One part carries the electronics in a robot's front half. Positions are from the hinge axis, forward and to each side.

- It lies on two 12 mm wide cross bars, 110 and 200 forward. Deck posts stand on it, and M4 screws pass through at 52 to each side.
- Main board: four M3 holes, 155 and 235 forward, 40 to each side. It gets warm.
- Converter: M3 holes 122 and 188 forward, 68 left.
- Emergency stop: 16 mm panel button, 68 forward, 68 left. It must take a push of 150 N.
- Main switch: M12, 80 forward, 70 right.
- Side rails leave 86 mm free to each side.
- The robot balances about the hinge with its nose up, so weight here should be low.
- One needed a year.

The stop button settles the material. It sits on a tongue 34 mm wide, 30 mm beyond its root. In 2 mm sheet, 150 N gives 150 x 30 / (34 x 2²/6) = 199 MPa there, and more at the inner corner. 6061 yields at about 275, which leaves little, and a thicker sheet would add weight to the nose. 7075-T6, at about 500, keeps it at 2 mm.

The plate is flat, so it is only laser-cut, then tumbled and anodised black. All holes come from the cut.

A window of 112 x 66 mm lies under the main board. It lets air to the board and removes about 40 g. Ahead of the front bar the plate narrows to 48 mm each side, enough for the board's front holes.

A second tongue, 24 mm wide, carries the main switch. Rounded inner corners of 4 to 6 mm ease the stress at the roots of both tongues.

The part in CadQuery (millimetres):

```python
"""Floor. Its origin lies over the hinge; a tongue at the left carries the stop button, and one at the right the main switch."""

import cadquery as cq

SHEET = 2
CLEAR = {2: 2.2, 3: 3.4, 4: 4.5}
FLOOR_LEFT = -84
FLOOR_RIGHT = 60
FLOOR_FRONT = -243
FLOOR_REAR = -98
FLOOR_NOSE = 48  # half its width ahead of the front bar
FLOOR_WINDOW, FLOOR_WINDOW_X = (112, 66), -179  # airs the main board and keeps weight off the nose
FRONT_BAR_X = (-200, -110)
POST_Y = 52
POSTS = [(x, s * POST_Y) for x in FRONT_BAR_X for s in (-1, 1)]
STOP_AT = (-68, -68)
SWITCH_XY, SWITCH_TONGUE = (-80, 70), 12  # main switch
CONVERTER_AT = (-155, -68)
CONVERTER_HOLES = 66
MAIN_BOARD_X = -195
MAIN_HOLES = (80, 80)


def corners(w, h, x=0):
    return [(x + i * w / 2, j * h / 2) for i in (-1, 1) for j in (-1, 1)]


CONVERTER_SCREWS = [(CONVERTER_AT[0] + s * CONVERTER_HOLES / 2, CONVERTER_AT[1]) for s in (-1, 1)]


def plate(*points):
    """A polygon of sheet; a third number rounds that corner."""
    body = cq.Workplane("XY").polyline([p[:2] for p in points]).close().extrude(SHEET)
    for x, y, *radius in points:
        if radius:
            body = body.edges(cq.selectors.NearestToPointSelector((x, y, SHEET / 2))).fillet(radius[0])
    return body


tongue, side, step = STOP_AT[0] + 16, STOP_AT[1] + 18, FRONT_BAR_X[0] - 8
(x, y), w, root = SWITCH_XY, SWITCH_TONGUE, FRONT_BAR_X[1] - 8
floor = plate((FLOOR_FRONT, -FLOOR_NOSE, 4), (step, -FLOOR_NOSE, 4), (step, FLOOR_LEFT, 4), (tongue, FLOOR_LEFT, 12), (tongue, side, 12), (FLOOR_REAR, side, 6),
              (FLOOR_REAR, y - w, 6), (x + w, y - w, 8), (x + w, y + w, 8), (root, y + w, 6), (root, FLOOR_RIGHT, 4),
              (step, FLOOR_RIGHT, 4), (step, FLOOR_NOSE, 4), (FLOOR_FRONT, FLOOR_NOSE, 4))

window = cq.Workplane("XY").center(FLOOR_WINDOW_X, 0).rect(*FLOOR_WINDOW).extrude(SHEET).edges("|Z").fillet(6)

result = (
    floor.cut(window)
    .faces(">Z").workplane(origin=(0, 0, 0))
    .pushPoints(POSTS).hole(CLEAR[4])
    .pushPoints(corners(*MAIN_HOLES, MAIN_BOARD_X) + CONVERTER_SCREWS).hole(CLEAR[3])
    .pushPoints([STOP_AT]).hole(16.2)  # 16 mm panel button
    .pushPoints([SWITCH_XY]).hole(12.2)  # M12 toggle switch
)
```
